- Takes the thrust of a hand-turned feed screw that shifts the wheel spindle of a bench tool grinder by 1 mm a turn, six turns in all.
- Datum: the housing's outer end face, on the screw's axis.
- It sits loose on the screw's steel shaft, 9.96 mm across, inside a 20 mm housing bore.
- On its inner side turns the screw's steel collar, 17 mm across, its edge broken to 16.2 mm.
- Its outer side rests on a fixed steel face 3 mm inside the datum. The hole in that face is broken to 11 mm.
- The collar can be placed to suit a plate up to 1.5 mm thick.
- Thrust is up to 200 N. Movement is slow, with little oil and some grinding dust about.
- 1,000 a year.

The plate has to part two steel faces that turn on each other under 200 N with little oil. Phosphor bronze runs well against steel, so neither the collar nor the fixed face needs treatment.

The faces meet between 11 and 16.2 mm across, which is 111 mm². That gives 200 / 111 = 1.8 N/mm², a light load for bronze, so 1 mm sheet is enough. A flat ring of that thickness is laser cut without a tool of its own and tumbled to take off the burr.

The 10.8 mm hole leaves 0.42 mm all round on the shaft, so the plate lies flat and never carries the shaft. The outside is 18 mm. Pushed right over, the plate still covers the 17 mm collar, and its rim stays clear of the 20 mm bore.

The model, in build123d:

```python
"""Thrust plate. z = 0 is its inner face, 4 mm inside the housing's outer end face, and +z runs outward."""

from build123d import *

QUILL_SHAFT_D = 10
QUILL_SPIGOT_D = 20
THRUST_PLATE_T = 1
Z = Vector(0, 0, 1)
STANDING = (Align.CENTER, Align.CENTER, Align.MIN)


def boss(d, at, along, length, mode=Mode.ADD):
    with Locations(Plane(at, z_dir=along)):
        Cylinder(d / 2, length, align=STANDING, mode=mode)


def drill(d, at, along, depth):
    boss(d, at, along, depth, Mode.SUBTRACT)


bore = QUILL_SHAFT_D + 0.8
outside = QUILL_SPIGOT_D - 2
thickness = THRUST_PLATE_T

with BuildPart() as washer:
    boss(outside, (0, 0, 0), Z, thickness)
    drill(bore, (0, 0, 0), Z, thickness)

result = washer.part
```
